- A cover on a dashboard where the steering column comes through. It also carries the gauge and the key switch in the driver's view.
- Datum: the dash face's lower edge, at the column's centre line; heights run up the face.
- Dash opening to cover: half-widths of 88 at 47 up, 126 at 183 and 67 at 290.
- Round it the dash has six 5 mm pilot holes for 6.3 mm tapping screws: half-widths of 98 at 35 up, 139 at 185 and 74 at 302.
- Switch panels stand beside it. Stay within half-widths of 120 at 16 up, 154 at 135, 161 at 202 and 104 at 304.
- The dash top's lip frames it above. Stay below 317 up and, on the left, within half-widths of 174 at 147 and 88 at 317.
- Column: 31.75 mm tube, tilted up 31 degrees from square to the face, passing 127 up at 82 mm off it. It must not touch.
- Gauge: snaps into a 67 mm hole, 76 mm bezel, 35 deep. Key switch: 20 mm hole, 34 mm bezel, 35 deep. Both grip a 3 mm wall.
- Sun and rain; 2,000 a year.

Two snap-in units need a true 3 mm wall on a shape that stands up to 70 mm off the dash. Sheet formed over that height would thin, so I injection mould it in ASA, which stands sunlight. The gate is on the top edge.

The body is a wedge with a facet on each cheek. The key switch sits on one facet. The gauge sits in a recess tilted 19 degrees to the dash, so the body's upper part stands 13 mm over it. That shades it from a high sun ahead, but not from one overhead. Every wall leans for release: 9 degrees at the bottom, 14 at the top, at least 12 in the recess.

A 3 mm flange, 300 mm across at its widest, laps the dash opening by 22 mm and takes six screws in 7.5 mm holes. The gauge, key and column holes are drilled afterwards, because each points its own way and would need a slide in the mould. The column's hole is 42 mm, which leaves 5 mm all round the tube.

CAD program (OpenSCAD, mm):

```openscad
/*
Column pod.

The finished part's origin is on the dash face's lower edge at the vehicle's middle,
310 mm to the right of the column's centre line.
*/

$fn = 96;

CLEAR = 7.5;
SKIN = 3;  // plastic panels
COLUMN_Y = 310;
COLUMN_LEAN = -44;
COLUMN = [1281, COLUMN_Y, 1304];
DASH_LEAN = 15;
POD_Y = COLUMN_Y;
POD = mirrored([[105, 25], [150, 186], [80, 312]]);
POD_SCREWS = mirrored([[98, 35], [139, 185], [74, 302]]);
// The pod is drawn about its own middle: x to the right, y up the dash, z out of it.
POD_PLACE = [1405, POD_Y, 1080];
// corners of its front and of its foot, right of the column
POD_FRONT = [[50, 56, 70], [102, 176, 46]];
POD_BASE = [[89, 45], [129, 184], [67, 292]];
RECESS_SLOPE = 19;  // the gauge's face sinks in under the pod's brow
RECESS_ROUND = 12;
RECESS_DRAFT = 6;
POD_ROUND = 5;
EPS = 0.01;

POD_FEET = [for (c = POD_BASE) [c.x, c.y, SKIN]];
POD_FACETS = [
    through(POD_FRONT[0], POD_FEET[0], POD_FEET[1]),
    through(POD_FRONT[1], POD_FEET[1], POD_FEET[2])
];

// The key sits on the first facet, square to it
KEY_X = 102;
KEY_Y = 140;
corner = POD_FACETS[0][0];
normal = POD_FACETS[0][1];
KEY_Z = corner.z - (normal.x * (KEY_X - corner.x) + normal.y * (KEY_Y - corner.y)) / normal.z;

function mirrored(spots) = concat(
    spots,
    [for (i = [len(spots) - 1 : -1 : 0]) [-spots[i].x, spots[i].y]]
);

function unit(v) = v / norm(v);

// The face through three points that looks up, as a point and a normal.
function through(a, b, c) =
    let (n = unit(cross(b - a, c - a)))
    [a, n.z > 0 ? n : -n];

// The point where three faces meet once each has moved inwards by d.
function meet(f, g, h, d) =
    let (
        gh = cross(g[1], h[1]),
        hf = cross(h[1], f[1]),
        fg = cross(f[1], g[1])
    )
    ((f[0] * f[1] - d) * gh + (g[0] * g[1] - d) * hf + (h[0] * h[1] - d) * fg) / (f[1] * gh);

module at_recess() {
    translate(POD_FRONT[1] - [POD_FRONT[1].x, 0, 0])
        rotate([-RECESS_SLOPE, 0, 0])
            children();
}

module at_key() {
    translate([KEY_X, KEY_Y, KEY_Z])
        rotate([0, acos(normal.z), atan2(normal.y, normal.x)])
            children();
}

module at_column_hole() {
    d = COLUMN - POD_PLACE;
    translate([
        0,
        d.x * sin(DASH_LEAN) + d.z * cos(DASH_LEAN),
        d.z * sin(DASH_LEAN) - d.x * cos(DASH_LEAN)
    ])
        rotate([DASH_LEAN - COLUMN_LEAN - 90, 0, 0])
            translate([0, 0, -112])
                children();
}

module bore(d, depth) {
    translate([0, 0, -depth])
        cylinder(d = d, h = depth + 4);
}

module recess_outline(r) {
    offset(r = r)
        offset(delta = -RECESS_ROUND)
            polygon(mirrored([[92, -30], [42, 98]]));
}

module recess(wall) {
    h = 40 + wall;
    at_recess()
        translate([0, 0, -wall])
            hull() {
                linear_extrude(EPS)
                    recess_outline(RECESS_ROUND + wall);
                translate([0, 0, h])
                    linear_extrude(EPS)
                        recess_outline(RECESS_ROUND + wall + h * tan(RECESS_DRAFT));
            }
}

// A wedge with a facet on each cheek, and a recess for the gauge.
module pod_body(wall) {
    p0 = POD_FRONT[0];
    p1 = POD_FRONT[1];
    front = [[0, p0.y, p0.z], unit([0, p0.z - p1.z, p1.y - p0.y])];
    lower = [[0, POD_BASE[0].y, SKIN], unit([0, -1, 0.16])];
    upper = [[0, POD_BASE[2].y, SKIN], unit([0, 1, 0.25])];
    // well below the foot, so that the rounded edges run right through it
    floor_face = [[0, 0, -15], [0, 0, -1]];
    sides = [lower, POD_FACETS[0], POD_FACETS[1], upper];

    difference() {
        intersection() {
            hull()
                for (end = [front, floor_face], i = [0 : 2], s = [-1, 1]) {
                    p = meet(sides[i], sides[i + 1], end, POD_ROUND);
                    translate([s * p.x, p.y, p.z])
                        sphere(r = POD_ROUND - wall, $fn = 64);
                }
            translate([-200, 0, -wall])
                cube([400, 400, 100]);
        }
        recess(wall);
    }
}

// Flange with its screw holes
module flange() {
    linear_extrude(SKIN)
        difference() {
            offset(r = 14)
                offset(delta = -14)
                    polygon(POD);
            for (p = POD_SCREWS)
                translate(p)
                    circle(d = CLEAR);
        }
}

translate([-POD_Y, 0, 0])
    difference() {
        // The skin on the body
        union() {
            flange();
            pod_body(0);
        }
        pod_body(SKIN);

        // Gauge, key and column
        at_recess()
            translate([0, 46, 0])
                bore(67, 8);
        at_key()
            bore(20, 8);
        at_column_hole()
            bore(42, 60);
    }
```
